The control box on a washing robot must keep out jets of water to IP65, and its lid comes off every time the battery is changed. We need the seal between the two rims.

Both rims are flat flanges of vacuum-formed plastic, 402 × 454 mm outside with 27 mm corner radii. The flat land on the lower one is 4.7 mm wide, and inside it the plastic rounds off into the wall. Six posts set the closed gap at 3.5 mm, whatever the force on the screws. Expect the flanges to wave a little between the posts. One per machine, 150 a year.

Formed flanges are never quite flat, so the seal has to be soft and follow them. Closed-cell foam does that with little force from six hand screws, and it doesn't soak up water.

I make it 5 mm thick. In the 3.5 mm gap it is squeezed by 1.5 mm, or 30%, which leaves some travel for places where the rims stand further apart. Because the posts fix the gap, nobody can crush it by overtightening.

The strip is 5 mm wide and follows the flange's outer edge, with 27 mm corners outside and 22 mm inside. It covers the whole flat land and overlaps the rounding by only 0.3 mm. The flange has no groove to hold it, so it is glued to the lower one and stays there when the lid comes off.

It is one closed ring, since a joint would be the first place to leak. A laser cuts it from sheet without a die. Whether the box reaches IP65 must be shown by a spray test.

The model, in CadQuery:

```python
"""Gasket."""

import cadquery as cq

BOX_X = 194
BOX_Y = 220
BOX_CORNER = 20
BOX_FLANGE = 7
GASKET_T = 5
GASKET_W = 5


def box_flange(inset=0):
    return (
        cq.Workplane("XY")
        .rect(2 * (BOX_X + BOX_FLANGE - inset), 2 * (BOX_Y + BOX_FLANGE - inset))
        .extrude(GASKET_T)
        .edges("|Z")
        .fillet(BOX_CORNER + BOX_FLANGE - inset)
    )


def make_gasket():
    return box_flange().cut(box_flange(GASKET_W))


result = make_gasket()
```
